Staff look at a centrifuge's rotor through two small round windows in line, one in the lid's outer sheet and one in its inner plate. Each needs a frame for its pane, the same for both.

Heights are from the sheet's outer face; for the inner plate that is the face toward the chamber.

- Hole in either sheet: 28.2 mm. Thickness 1.5 mm outside, 3 mm inside.
- Pane: 24 mm across, 2 mm thick, glued in from the outer face.
- A hatch slides behind the outer sheet, 3.5 mm below its outer face.
- A blow from the chamber must push the inner frame and its pane against their seats, not out of them.
- Clear view at least 20 mm across. It should stand no more than 1.5 mm proud, for wiping.
- Cold, damp air on the chamber side. Glued in place.
- 400 a year.

Everything about this frame is round, so it is turned from 6061-T6 in one piece, tumbled and black anodised.

A rim 32 mm across lies on the sheet's outer face and covers the hole's edge by 1.9 mm. It stands 1.2 mm proud, with a chamfer that a cloth runs over. A 28 mm spigot centres the frame and gives the glue a second surface. It is 2 mm long, so behind the thin sheet it stays 1.5 mm clear of the hatch.

The pane drops into a 24.2 mm bore from outside and rests on a ledge at −1 mm. Its face then lies 0.2 mm below the rim, where it is protected from scratches. The ledge leaves a clear view of 22 mm. On the inner plate the rim faces the chamber, so a blow presses the rim on the plate and the pane on its ledge.

The part in build123d (millimetres):

```python
"""Window bezel."""

from math import radians, sin, tan
from build123d import *

BEZEL_D = 32
BEZEL_SPIGOT = 28
PANE_D = 24


def corner_arcs(points):
    """Start, middle and end of the arc at each corner (x, y, radius) of a closed outline."""
    arcs = []
    for a, b, c in zip(points[-1:] + points, points, points[1:] + points[:1]):
        at, r = Vector(*b[:2]), b[2] if len(b) > 2 else 0
        u, v = (Vector(*a[:2]) - at).normalized(), (Vector(*c[:2]) - at).normalized()
        half = radians(u.get_angle(v)) / 2
        arcs.append((at + u * r / tan(half), at + (u + v).normalized() * (r / sin(half) - r), at + v * r / tan(half)) if r else (at, None, at))
    return arcs


def outline(points):
    """A face through corners (x, y), or (x, y, radius) where they are rounded."""
    arcs, edges = corner_arcs(list(points)), []
    for (start, middle, end), following in zip(arcs, arcs[1:] + arcs[:1]):
        if middle is not None:
            edges.append(Edge.make_three_point_arc(start, middle, end))
        if (following[0] - end).length > 1e-6:
            edges.append(Edge.make_line(end, following[0]))
    return Face(Wire(edges))


def turned(points, mode=Mode.ADD):
    """Revolves an outline of (radius, z) about the z axis."""
    revolve(Plane.XZ * outline(points), Axis.Z, mode=mode)


def bezel_profile():
    """Outside and bore, (radius, z), both from the top."""
    r, pane = BEZEL_SPIGOT / 2, PANE_D / 2 + 0.1
    return [(BEZEL_D / 2 - 0.6, 1.2), (BEZEL_D / 2, 0.6), (BEZEL_D / 2, 0), (r, 0), (r, -2)], [(pane, 1.2), (pane, -1), (pane - 1.1, -1), (pane - 1.1, -2)]


outside, bore = bezel_profile()
with BuildPart() as bezel:
    turned(outside + bore[::-1])

result = bezel.part
```
